The cargo lid swings 80° on two hinges, and each hinge is a pair of leaves on a common pin. Design the leaf.

Everything is measured from the pin's axis. The pin is an M5 screw with 32.5 mm between head and nut, shared by both leaves. The fixed leaf stands on a plate whose surface is 5.5 mm below the axis. With the lid shut, the lid's inner panel is 5.5 mm above the axis, and the other leaf hangs from that. Both panels end at least 16 mm short of the axis, so the pin lies in the open behind them. In both, two M4 screws come through the panel 26 and 38 mm from the axis, toward the robot's middle.

The lid's actuator pushes off to one side, beyond the hinges, so the nearer hinge can see 250 N up or down. Rain gets in here. We build 200 robots a year, so 800 leaves.

The pin lies midway between the two panels, and that lets one shape do both jobs: standing on the plate, or upside down under the lid.

Two leaves share 32.5 mm of pin, so each is 16 mm wide, with 0.5 mm left for free movement. The eye is 11 mm high, as much as lies between the panels, but it sits behind their edges and so rubs on neither. Its bore is 5.1 mm. The foot is only 8 mm thick and stays 3 mm clear of the opposite panel. It reaches 44 mm from the axis, past the second screw, and both holes are tapped M4 right through.

With 250 N at the pin, the foot bends most at the first screw: 250 × 26 = 6,500 N mm. Across that hole 12 × 8 mm of metal remains, so the stress is 51 MPa. 6061-T6 takes that easily. I mill the profile from the side and paint it against the rain. The bore and both threads are plugged for painting: a coat of 0.06 mm would take 0.12 mm off the bore, which has only 0.1 mm to spare over the pin.

The model, in CadQuery:

```python
"""Hinge leaf. About its pin, along x; the face that is screwed on lies below."""

import cadquery as cq

BAND_TOP = 649
LID_AXIS = (346, 654.5)
LEAF_W = 16
LEAF_SCREWS = (-38, -26)

r = LID_AXIS[1] - BAND_TOP
leaf = (
    cq.Workplane("YZ", origin=(-LEAF_W / 2, 0, 0))
    .moveTo(0, -r)
    .threePointArc((r, 0), (0, r))
    .lineTo(-2, r)
    .lineTo(-9, r - 3)
    .lineTo(-44, r - 3)
    .lineTo(-44, -r)
    .close()
    .extrude(LEAF_W)
)
leaf = leaf.edges(cq.selectors.NearestToPointSelector((0, -2, r))).fillet(5)
leaf = leaf.edges(cq.selectors.NearestToPointSelector((0, -9, r - 3))).fillet(8)
leaf = leaf.edges("|X and <Y").fillet(1)

pin_hole = cq.Workplane("YZ", origin=(-LEAF_W / 2, 0, 0)).circle(5.1 / 2).extrude(LEAF_W)
screw_holes = (
    cq.Workplane("XY", origin=(0, 0, -r))
    .pushPoints([(0, y) for y in LEAF_SCREWS])
    .circle(4 / 2)
    .extrude(2 * r - 3)
)

result = leaf.cut(pin_hole).cut(screw_holes)
```
